Please close the front of the drone's pod. Measure from the plane where the pod ends, at its widest line. There the outside lies 78 mm either side of centre, 43 above and 89 below, a little squarer than an ellipse. The pod widens rearward: 22 mm behind the plane these are 88.6, 53.5 and 100.4 mm. Both pod shells are 1.6 mm sheet. The lower one joins your part for good. The upper one is a hatch that comes off for service; it stops 1 mm short of the plane, and its front M4 screw, on the centreline 12 mm behind the plane, goes into your part. Air at 100 km/h presses with about 8 N, so knocks in handling matter more. It lives outdoors in sun and rain. We need 40 a year.

The load is small, but the part needs a double-curved outside, a socketed joint and a screw seat in one piece. Sintered PA12 gives all three without a tool, which suits 40 a year, and paint protects it from the sun.

The outside starts flush with the pod and shrinks to a blunt tip 76 mm ahead and 23 mm below the widest line. The wall is about 2.3 mm, enough for knocks.

Behind the joint plane a 22 mm spigot lies inside both shells with 0.15 mm of room. It widens rearward with the pod, to about 10 mm a side more than the shells' mouth, so it can't be pushed in from ahead: the cone is lowered into the lower shell with the hatch off, and the hatch closes over it. The spigot aligns them and gives the lower one a wide bond. The cone stays open to the rear, so loose powder comes out.

Under the hatch screw an 11 mm boss has a 5 mm bore for a threaded insert, because a screw that is undone often would wear a thread cut in nylon.

The model, in CadQuery:

```python
"""Nose cone. x points forward and z up; the plane where the pod ends is x = 954, and its widest line lies at z = 225."""

import math
import cadquery as cq


def sin(angle):
    return math.sin(math.radians(angle))


def cos(angle):
    return math.cos(math.radians(angle))


def tan(angle):
    return math.tan(math.radians(angle))


POD_SKIN = 1.6
PRINT_WALL = 2
PARTING = 225  # the formed shells part at the widest line and the nose is a piece of its own
NOSE_JOINT = 954
NOSE_X = 1030
POD_HALF = [(-670, 113), (-630, 128), (-560, 150), (-480, 163), (-400, 165), (520, 165), (650, 158), (775, 139), (872, 113), (954, 78), (980, 63)]
BELLY_LINE = [(-670, 118), (-630, 96), (-560, 62), (-490, 45), (-420, 42), (480, 42), (600, 46), (740, 62), (855, 91), (954, 136), (980, 152)]
BACK_LINE = [(-670, 295.9), (-14, 295.9), (8, 308), (30, 330), (62, 348), (120, 357), (200, 358), (480, 358), (600, 355), (715, 342), (865, 306), (954, 268), (980, 254)]
BELLY_FULL = [(-670, 3), (520, 3), (954, 2.3), (980, 2.3)]
BACK_FULL = [(-670, 7), (-14, 7), (30, 3.6), (120, 2.7), (520, 2.7), (954, 2.2), (980, 2.2)]
NOSE_Z = 202
DRAFT = 4
NOSE_SCREW_X, NOSE_SPIGOT = 942, 22


def fair(table, x):
    """The value at x on a smooth curve through the table that never overshoots it."""
    rates = [(b[1] - a[1]) / (b[0] - a[0]) for a, b in zip(table, table[1:])]
    slopes = [rates[0], *(2 * p * q / (p + q) if p * q > 0 else 0 for p, q in zip(rates, rates[1:])), rates[-1]]
    k = min(max(sum(row[0] <= x for row in table) - 1, 0), len(rates) - 1)
    h = table[k + 1][0] - table[k][0]
    t = (x - table[k][0]) / h
    return (1 + 2 * t) * (1 - t) ** 2 * table[k][1] + t * (1 - t) ** 2 * h * slopes[k] + t * t * (3 - 2 * t) * table[k + 1][1] + t * t * (t - 1) * h * slopes[k + 1]


def arch(half, high, n, draft=DRAFT, count=20):
    """Evenly spaced (y, z) over half a superellipse from +half to -half; n: 2 an ellipse, 6 nearly square."""
    lean = min(tan(draft) * abs(high), 0.5 * half)
    turns = [180 * k / 720 for k in range(721)]
    rise = [abs(sin(t)) ** (2 / n) if 0 < t < 180 else 0 for t in turns]
    fine = [cq.Vector((half - lean * r) * math.copysign(abs(cos(t)) ** (2 / n), cos(t)), high * r) for t, r in zip(turns, rise)]
    run = [0]
    for a, b in zip(fine, fine[1:]):
        run.append(run[-1] + (b - a).Length)
    points = [fine[0]]
    for k in range(1, count):
        s = run[-1] * k / count
        i = sum(r <= s for r in run) - 1
        points.append(fine[i] + (fine[i + 1] - fine[i]) * ((s - run[i]) / (run[i + 1] - run[i])))
    return [*points, fine[-1]]


def inset_by(points, depth):
    """An arch moved inward by depth; its ends stay on the base line."""
    out, way = [], math.copysign(1, points[len(points) // 2].y)
    for k, p in enumerate(points):
        along = (points[min(k + 1, len(points) - 1)] - points[max(k - 1, 0)]).normalized()
        q = p + cq.Vector(-along.y, along.x) * (way * depth)
        out.append(q if 0 < k < len(points) - 1 else cq.Vector(q.x, 0))
    return out


def pod_arch(x, way, inset=0):
    """(y, height over the parting) of the back (way 1) or the belly (way -1)."""
    line, full = (BACK_LINE, BACK_FULL) if way > 0 else (BELLY_LINE, BELLY_FULL)
    here, ahead = (arch(fair(POD_HALF, s), fair(line, s) - PARTING, fair(full, s)) for s in (x, x + 1))
    unit = [q - p for p, q in zip(here, inset_by(here, 1))]
    return [p + n * (inset * math.hypot(1, n.dot(q - p))) for p, q, n in zip(here, ahead, unit)]


def pod_ring(x, inset=0):
    return pod_arch(x, 1, inset)[:-1] + pod_arch(x, -1, inset)[:0:-1]


def loop_through(points):
    return cq.Wire.assembleEdges([cq.Edge.makeSpline(points, periodic=True, parameters=list(range(len(points) + 1)))])


def nose_body(inset=0):
    """The section at the nose joint, shrunk step by step toward the tip."""
    ring, length = pod_ring(NOSE_JOINT, inset), NOSE_X - inset - NOSE_JOINT
    scales = (1, 0.92, 0.83, 0.73, 0.62, 0.5, 0.38, 0.26, 0.15, 0.06)
    loops = [loop_through([cq.Vector(NOSE_JOINT + length * (1 - f**2.3) ** 0.95, p.x * f, NOSE_Z + (PARTING + p.y - NOSE_Z) * f) for p in ring]) for f in scales]
    return cq.Workplane(obj=cq.Solid.makeLoft(loops))


def spigot(xs, inset):
    loops = [loop_through([cq.Vector(x, p.x, PARTING + p.y) for p in pod_ring(x, inset)]) for x in (xs[0], sum(xs) / 2, xs[1])]
    return cq.Workplane(obj=cq.Solid.makeLoft(loops))


# the screw stands square to the skin on the crown of the back
crown, ahead = (fair(BACK_LINE, x) for x in (NOSE_SCREW_X, NOSE_SCREW_X + 1))
skin = cq.Plane(origin=(NOSE_SCREW_X, 0, crown), xDir=(0, -1, 0), normal=(crown - ahead, 0, 1))
seat = -POD_SKIN - 0.3
boss = cq.Workplane(skin).workplane(offset=seat - 1).circle(11 / 2).extrude(-10)
bore = cq.Workplane(skin).workplane(offset=seat + 1).circle(5 / 2).extrude(-10)

front = cq.Workplane("YZ", origin=(NOSE_JOINT + 3, 0, 0)).rect(2000, 2000).extrude(1000)
hollow = nose_body(PRINT_WALL + 0.3).intersect(front)

result = (
    nose_body()
    .cut(hollow)
    .union(spigot((NOSE_JOINT - NOSE_SPIGOT, NOSE_JOINT + 1), POD_SKIN + 0.15))
    .cut(spigot((NOSE_JOINT - NOSE_SPIGOT - 1, NOSE_JOINT + 4), POD_SKIN + PRINT_WALL + 0.5))
    .union(boss)
    .cut(bore)
)
```
